- Job: one half of a clamp in a drone's landing gear, where a leg, a skid's end and a crossbar meet. A second half closes on it from the other side.
- Datum: where the axes of leg and crossbar cross; z up the leg, x toward the crossbar. Both axes lie in the parting plane.
- Leg: 30 mm tube, ends at z +0.5. Skid: 30 mm tube, begins at z -0.5. They have cross holes for M4 at z +14 and -26.
- Crossbar: 20 mm tube, rises 14.8 degrees from x, begins 19 mm from the datum, cross hole for M4 at 33 mm.
- The other half brings M4 screws through these holes, and two more at x 23.5, z ±30. Their heads are on its side.
- Load: a hard landing bends the joint by 78 N m.
- Mud, stubble, fertiliser. 4,000 a year.

Leg and skid only butt together, so the clamp must carry the bending past the gap. I let it reach 44 mm each way along the leg and 44 mm along the crossbar, with 3 mm of wall round the tubes. As one tube the pair would have a modulus of about 2,370 mm3, and 78 N m would give 33 MPa. But the halves don't touch, and only friction keeps them from sliding along each other, so I count two half shells that each bend alone: about 735 mm3 together, and 106 MPa when they bend across the parting plane. The crossbar's opening lies right at the gap and takes away one side's wall up to 10 mm from the parting plane. Each shell then has 122 mm2, a second moment of about 2,450 mm4 and its far edge 11.6 mm from the neutral axis. That makes about 420 mm3 for the two, and 185 MPa. The collar round the opening lies near the neutral axis and hardly helps. Forged 6061-T6 yields at about 240 MPa, so a factor of 1.3 is left, and local peaks at the opening's edge aren't in this sum. The wall can't be thinner.

A half shell opens toward the parting plane, which is just what a forging die wants. 6061-T6 is forged with 3 degrees of draft, and the tube seats come from the die. The face stays 0.5 mm short of the parting plane, so the screws squeeze the tubes before the halves touch.

This half takes the threads. Round bosses over the tubes give the three cross screws metal to bite in, and two ears, 5.5 mm thick, hold the side beside the leg. All five M4 threads are parallel and are tapped in one jig. Powder coating covers the rest.

The part in CadQuery (millimetres):

```python
"""Tee back."""

import math
import cadquery as cq

ARM_ANGLE = 47
FORGE_DRAFT = 3
LEG_D = 30
LEG_ANGLE = 22
TEE_L, TEE_WALL, TEE_BRANCH, TEE_GAP, TEE_EAR = 88, 3, 44, 0.5, 6
TEE_BOLTS, TEE_EARS, TEE_BAR_BOLT = (14, -26), ((23.5, 30), (23.5, -30)), 33
BAR_D = 20


def sin(degrees):
    return math.sin(math.radians(degrees))


def cos(degrees):
    return math.cos(math.radians(degrees))


def polar(r, angle):
    return r * cos(angle), r * sin(angle)


LEG_WAY = cq.Vector(*polar(sin(LEG_ANGLE), ARM_ANGLE), -cos(LEG_ANGLE))  # down the rear right leg
BRANCH_ANGLE = 90 - math.degrees(math.acos(LEG_WAY.x))  # the crossbar's rise from square to the leg
BRANCH = cq.Plane(origin=(0, 0, 0), xDir=(0, 1, 0), normal=(cos(BRANCH_ANGLE), 0, sin(BRANCH_ANGLE)))
BAR_BOLT = polar(TEE_BAR_BOLT, BRANCH_ANGLE)


def tee_bolts():
    """(x, z, height of the seat) of the screws through the tubes and through the ears."""
    return [(0, z, LEG_D / 2 + 5) for z in TEE_BOLTS] + [(*BAR_BOLT, BAR_D / 2 + 5)], [(x, z, TEE_EAR) for x, z in TEE_EARS]


def parting():
    """The half's flat face, looking toward -y."""
    return cq.Workplane("XZ", origin=(0, -TEE_GAP, 0))


def tee_bounds():
    """The drafted ends of a tee's half."""
    x, z = polar(TEE_BRANCH, BRANCH_ANGLE)
    nose = [(x + v * sin(BRANCH_ANGLE), z - v * cos(BRANCH_ANGLE)) for v in (40, -40)]
    corners = [(-30, -TEE_L / 2), (nose[0][0], -TEE_L / 2), *nose, (nose[1][0] - 10, TEE_L / 2), (-30, TEE_L / 2)]
    return parting().polyline(corners).close().extrude(22, taper=FORGE_DRAFT)


def tee_forging():
    """One half of a leg's tee, on one side of the plane of leg and crossbar."""
    through, ears = tee_bolts()
    half = (
        cq.Workplane("XY")
        .circle(LEG_D / 2 + TEE_WALL)
        .extrude(TEE_L / 2 + 2, both=True)
        .union(cq.Workplane(BRANCH).circle(BAR_D / 2 + TEE_WALL).extrude(TEE_BRANCH + 2))
        .intersect(tee_bounds())
    )
    for x, z, seat in ears:
        ear = (
            cq.Sketch()
            .polygon([(10, z - 7), (x + 5.5, z - 5.5), (x + 5.5, z + 5.5), (10, z + 7), (10, z - 7)])
            .vertices(">X")
            .fillet(5)
        )
        half = half.union(parting().placeSketch(ear).extrude(seat - TEE_GAP, taper=FORGE_DRAFT))
    for x, z, seat in through:
        half = half.union(parting().center(x, z).circle(6).extrude(seat - TEE_GAP, taper=FORGE_DRAFT))
    return (
        half
        .cut(cq.Workplane("XY").circle(LEG_D / 2).extrude(TEE_L / 2 + 2, both=True))
        .cut(cq.Workplane(BRANCH).circle(BAR_D / 2).extrude(TEE_BRANCH + 4))
    )


d = 4

spots = [bolt[:2] for bolts in tee_bolts() for bolt in bolts]
result = tee_forging().cut(cq.Workplane("XZ").pushPoints(spots).circle(d / 2).extrude(25))
```
